This part carries the six modules of a 48-port patch panel in a 2U EIA-310 rack: face 482.6 x 88.1 mm, corner screws up to M6 on 465.1 x 76.2 mm, everything behind the ears within 450 mm. From the panel's centre, the modules (145.4 x 37.8 mm) sit behind it at x 0 and ±146.2, y ±22.5. From each module's centre come two port noses, 64.05 x 16.7 mm, at (±36, -6.15); 2.5 mm screws at (±67, 12) and (0, -6.15); and label clips, 3.5 mm wide, which need x 60 to 63.1 on both sides at y 12. Hanging pins have 8.2 x 6.8 mm plugs at (±232.55, ±22.225) and 2.2 mm screws at (-221.8, -22.225) and (221.8, 22.225). Earth standoffs, self-clinching M3 with 4.2 mm barrels, stand at (±219, 0). A punch tool pushes 222 N forwards at (11.5, -36.5). Dry rooms; 20,000 a year.

The punch load decides the shape. A flat 1.9 mm sheet over 465 mm would see 222 x 465 / 4 / 53 mm³ = 487 MPa, even without windows. Both long edges are therefore folded back 14 mm, which adds 434 mm⁴ a side where the flat sheet has 50 mm⁴ in all. The folds are 449 mm long, so they pass inside the 450 mm, and round reliefs end them.

S235 steel suits piercing and folding in a die, which 20,000 a year will pay for; black powder coat protects it in a dry room.

Each module gets two windows of 64.65 x 17.3 mm, 0.3 mm clear of the noses on every side, rather than one wide opening. The 7.35 mm web between them carries the middle screw. Slots of 3.6 x 4.4 mm pass the label clips with their barbs. The corner slots are 9.4 x 7.4 mm, to pass M6 with some play, and the middle ones 8.8 x 7.4 mm, 0.3 mm round the plugs.

The standoff holes are 4.22 mm, +0.08 and -0, which lets the 4.2 mm barrels in with at least 0.02 mm to spare; at 4.15 mm they would be 0.05 mm too small. They and their rims are masked from the powder coat, which would narrow them and insulate the earth.

CAD program (CadQuery, mm):

```python
"""Frame. Steel plate with its long edges folded back, and two windows for each module.

The panel's centre is at x 0, y 0 and its face at z 5; +z points to the rear and +y up, so x runs to the right as seen from behind.
"""

import math

import cadquery as cq

PANEL_L, PANEL_W, SHEET, CORNER_R = 482.6, 88.1, 1.9, 1.5
RACK_X, RACK_Y, MID_U = 465.1, 76.2, 44.45
SLOT_L, MID_SLOT_L, SLOT_W = 9.4, 8.8, 7.4
RACK_SLOTS = [(RACK_Y, SLOT_L), (MID_U, MID_SLOT_L)]
FLANGE_L, FLANGE_H, BEND_R = 449, 14, 1.6
BEND_Y = PANEL_W / 2 - SHEET - BEND_R
FACE = 5  # the jacks stand this far out of the frame
BACK = FACE + SHEET
STANDOFF_X = 219
STANDOFF_HOLE = 4.22  # +0.08 -0, for barrels of 4.2; masked from the powder coat, rims too
GAP = 0.3  # between a moulding and the coated sheet
MODULE_PITCH = 146.2
ROW_PITCH = 45
ROWS = [ROW_PITCH / 2, -ROW_PITCH / 2]
MODULES = [(i * MODULE_PITCH, y) for y in ROWS for i in (1, 0, -1)]
WALL = 1.4
PLAY = 0.2
PORT_PITCH = 16.4
GROUP_X = 36
PORT_W = 12.05
PORT_TOP = -2.7
TAB_H = 10.4
COMB_H = 3.5
NOSE_Y = PORT_TOP + (COMB_H - TAB_H) / 2
NOSE_L, NOSE_W = 3 * PORT_PITCH + PORT_W + 2 * WALL, TAB_H + COMB_H + 2 * WALL
NOSES = [(-GROUP_X, NOSE_Y), (GROUP_X, NOSE_Y)]
WINDOW, WINDOW_R = (NOSE_L + 2 * GAP, NOSE_W + 2 * GAP), 1
INNER_Y = 10
OUTER_Y = 14
RIB_Y = (INNER_Y + OUTER_Y) / 2
SCREW_X = 67
SCREW_HOLE = 3.2
SCREWS = [(-SCREW_X, RIB_Y), (0, NOSE_Y), (SCREW_X, RIB_Y)]
LABEL_Y = RIB_Y
CLIP_X = 61
CLIP_BARB = 1
CLIP_SLOT = (2.6, 4.4)
TIE_X = CLIP_X - PLAY
CLIP_PASS = (CLIP_SLOT[0] + CLIP_BARB, CLIP_SLOT[1])  # in the frame, the barb passes too
CLIP_PASSES = [(s * (TIE_X + (CLIP_SLOT[0] - CLIP_BARB) / 2), LABEL_Y) for s in (1, -1)]
PIN_SCREW_X = 221.8
PIN_SCREW_HOLE = 2.6
PIN_SCREWS = [(s * PIN_SCREW_X, s * MID_U / 2) for s in (-1, 1)]


def level(z):
    return cq.Workplane("XY", origin=(0, 0, z))


def in_modules(points):
    return [(mx + x, my + y) for mx, my in MODULES for x, y in points]


def rounded_cutter(points, size):
    return (
        level(FACE)
        .pushPoints(in_modules(points))
        .rect(*size)
        .extrude(SHEET)
        .edges("|Z")
        .fillet(WINDOW_R)
    )


# room for a flange, with bend reliefs
relief_x = (FLANGE_L + SHEET) / 2
notch = (
    level(FACE)
    .moveTo(relief_x + SHEET / 2, BEND_Y + FLANGE_H)
    .lineTo(relief_x + SHEET / 2, BEND_Y)
    .threePointArc((relief_x, BEND_Y - SHEET / 2), (relief_x - SHEET / 2, BEND_Y))
    .lineTo(-relief_x + SHEET / 2, BEND_Y)
    .threePointArc((-relief_x, BEND_Y - SHEET / 2), (-relief_x - SHEET / 2, BEND_Y))
    .lineTo(-relief_x - SHEET / 2, BEND_Y + FLANGE_H)
    .close()
    .extrude(SHEET)
)

frame = (
    level(FACE)
    .rect(PANEL_L, PANEL_W)
    .extrude(SHEET)
    .edges("|Z")
    .fillet(CORNER_R)
    .cut(notch)
    .cut(notch.mirror("XZ"))
)
for pitch, length in RACK_SLOTS:
    frame = frame.rarray(RACK_X, pitch, 2, 2).slot2D(length, SLOT_W).cutBlind(SHEET)
frame = (
    frame.pushPoints([(-STANDOFF_X, 0), (STANDOFF_X, 0)])
    .circle(STANDOFF_HOLE / 2)
    .cutBlind(SHEET)
    .pushPoints(PIN_SCREWS)
    .circle(PIN_SCREW_HOLE / 2)
    .cutBlind(SHEET)
)

# windows, screw holes and slots for the label holder
frame = (
    frame.cut(rounded_cutter(NOSES, WINDOW))
    .pushPoints(in_modules(SCREWS))
    .circle(SCREW_HOLE / 2)
    .cutBlind(SHEET)
    .cut(rounded_cutter(CLIP_PASSES, CLIP_PASS))
)

bend_z = BACK + BEND_R
outer = (BEND_R + SHEET) * math.sqrt(0.5)
inner = BEND_R * math.sqrt(0.5)
flange = (
    cq.Workplane("YZ")
    .moveTo(BEND_Y, FACE)
    .threePointArc((BEND_Y + outer, bend_z - outer), (PANEL_W / 2, bend_z))
    .lineTo(PANEL_W / 2, FACE + FLANGE_H)
    .lineTo(PANEL_W / 2 - SHEET, FACE + FLANGE_H)
    .lineTo(PANEL_W / 2 - SHEET, bend_z)
    .threePointArc((BEND_Y + inner, bend_z - inner), (BEND_Y, BACK))
    .close()
    .extrude(FLANGE_L / 2, both=True)
)

result = frame.union(flange).union(flange.mirror("XZ"))
```
